- A suction hose has to be joined to the floor tool of a vacuum robot; this is the connector.
- It sits on a flat steel sheet with a 34 mm air hole. Datum: centre of that hole, on the sheet's upper face.
- Four M4 screws at (±26, ±21) go down into the tool.
- Upright sheet walls stand at x = ±47.
- Hose: soft polyurethane, 36 mm bore, 44 mm outside, with a cuff that can stretch. It rises straight up.
- The tool floats 15 mm up and 4 mm down, so the hose tugs and pushes all day.
- Air carries grit and litter; nothing should catch on the way.
- 1,500 a year.

The hose must hold without a clamp, so the spigot is larger than its bore: 38 mm at the root against 36. It narrows to 37.2 at the tip, which helps the cuff on and gives the mould its draft. A length of 26 mm gives the cuff enough grip for the constant small movements.

The bore starts at 34 mm, flush with the hole in the sheet, and closes by only 0.8 mm on the way up. There is no step that faces the flow. The core pin draws out downward and the outside draws upward, so a plain two-part mould does it.

The flange is 64 × 54 mm and 3 mm thick. It surrounds the four 4.5 mm screw holes and stays clear of the sheet walls. PC-ABS is tough enough for the 2 mm spigot wall.

The model, in FreeCAD:

```python
"""Tool outlet."""

import FreeCAD as App
import Part
from FreeCAD import Vector

WALL = 3  # thickness of the flange
CLEAR = {2.5: 2.9, 2.9: 3.3, 3: 3.4, 3.5: 3.9, 4: 4.5, 4.8: 5.3, 5: 5.5, 6: 6.6}  # clearance hole for each screw
SPIGOT_D = 38
OUTLET_BOLTS = (26, 21)
SPIGOT_L = 26


def spigot(z, length):
    """A hose tail along the plane's normal."""
    return Part.makeCone(SPIGOT_D / 2, (SPIGOT_D - 0.8) / 2, length, Vector(0, 0, z))


bolts = [Vector(sx * OUTLET_BOLTS[0], sy * OUTLET_BOLTS[1], 0) for sx in (-1, 1) for sy in (-1, 1)]

width = 2 * OUTLET_BOLTS[0] + 12
depth = 2 * OUTLET_BOLTS[1] + 12
flange = Part.makeBox(width, depth, WALL, Vector(-width / 2, -depth / 2, 0))
corners = [e for e in flange.Edges if abs(e.BoundBox.ZLength - WALL) < 0.01]
flange = flange.makeFillet(6, corners)
flange = flange.cut([Part.makeCylinder(CLEAR[4] / 2, WALL, p) for p in bolts])

body = flange.fuse(spigot(WALL, SPIGOT_L)).removeSplitter()
bore = Part.makeCone((SPIGOT_D - 4) / 2, (SPIGOT_D - 4.8) / 2, WALL + SPIGOT_L)
result = body.cut(bore)
Part.show(result)
```
